Please design the link that ties an oil damper's rod to a pneumatic piston rod, so that the damper limits the lift's speed. 60 a year, inside a closed arm.

Datum is the shoulder on the piston rod. Behind it the rod is 25 mm plain; ahead is an M20 × 1.5 thread 53 mm long, which must also take a 30 mm crosshead and a 10 mm nut. The damper rod runs parallel, 68.5 mm above. It is 14 mm thick, ends 18 mm behind the shoulder and has an M8 thread in its end.

Room: two sheaves flank the link, with their hubs 49 mm apart. The arm's roof is 86 mm above the piston rod's axis. A cross rod 73 mm up begins 20 mm ahead of the shoulder.

If the load is lost, the damper pushes back with 4.2 kN along its rod.

The force acts 68.5 mm off the piston rod, so the link has to pass 4.2 × 68.5 = 288 N m into it. The thread must not take that. A socket 18 mm deep and 25.05 mm across therefore fits over the plain rod, and a 10 mm web is clamped between the shoulder and the crosshead. That leaves 3 mm of thread beyond the nut.

The outline tapers from 44 mm round the piston rod to 24 mm at the damper. It clears the sheave hubs by 2.5 mm a side and the roof by 5.5 mm. Through the socket about 19 × 28 mm of steel remains, which sees at most 116 MPa; C45 carries that easily.

The damper's M8 screw sits in a counterbore 9 mm deep, so its head doesn't stand out toward the cross rod. The part is milled from bar in two set-ups, with socket and damper hole cut in the first so that their spacing holds.

The model, in FreeCAD:

```python
"""Damper yoke. Clamped between the piston rod's shoulder and the crosshead. Its socket takes the damper's moment, 290 N m at most, to the plain rod (190 MPa), and not to the thread.
The origin is on the piston rod's axis at the socket's mouth, 18 mm behind the shoulder; z points ahead along the rod, and x up to the damper."""

import FreeCAD as App
import Part
from FreeCAD import Vector
import math

UP = Vector(0, 0, 1)
DOWN = Vector(0, 0, -1)

M20F_D = 20
CLEAR_M8 = 9

ROD_D = 25
END_CAP = 110
DAMPER_H = 27
DAMPER_SINK = (14.5, 9)
DAMPER_Z = (END_CAP + DAMPER_H) / 2
YOKE_W, YOKE_HEAD, YOKE_SOCKET, YOKE_WEB = 44, 24, 18, 10  # a yoke between the carriage's sheaves joins the two rods
YOKE_T = YOKE_SOCKET + YOKE_WEB


def rod(d, at, along, length):
    return Part.makeCylinder(d / 2, length, at, along)


YOKE_HOLES = [rod(M20F_D + 0.5, Vector(0, 0, 0), UP, YOKE_T), rod(CLEAR_M8, Vector(DAMPER_Z, 0, 0), UP, YOKE_T)]
YOKE_SEAT_D, YOKE_LEAD = ROD_D + 0.05, 0.5
YOKE_SEAT = rod(YOKE_SEAT_D, Vector(0, 0, 0), UP, YOKE_SOCKET)
YOKE_SINK = rod(DAMPER_SINK[0], Vector(DAMPER_Z, 0, YOKE_T), DOWN, DAMPER_SINK[1])
sink = YOKE_SEAT_D + 2 * YOKE_LEAD
lead = Part.makeCone(sink / 2, 0, sink / 2)

lean = math.asin((YOKE_W - YOKE_HEAD) / 2 / DAMPER_Z)
ends = ((0, YOKE_W / 2), (DAMPER_Z, YOKE_HEAD / 2))
(x0, y0), (x1, y1) = [(x + r * math.sin(lean), r * math.cos(lean)) for x, r in ends]
profile = Part.Wire([
    Part.LineSegment(Vector(x0, y0, 0), Vector(x1, y1, 0)).toShape(),
    Part.Arc(Vector(x1, y1, 0), Vector(DAMPER_Z + YOKE_HEAD / 2, 0, 0), Vector(x1, -y1, 0)).toShape(),
    Part.LineSegment(Vector(x1, -y1, 0), Vector(x0, -y0, 0)).toShape(),
    Part.Arc(Vector(x0, -y0, 0), Vector(-YOKE_W / 2, 0, 0), Vector(x0, y0, 0)).toShape(),
])
yoke = Part.Face(profile).extrude(Vector(0, 0, YOKE_T))
for hole in [*YOKE_HOLES, YOKE_SEAT, lead, YOKE_SINK]:
    yoke = yoke.cut(hole)

result = yoke.removeSplitter()
Part.show(result)
```
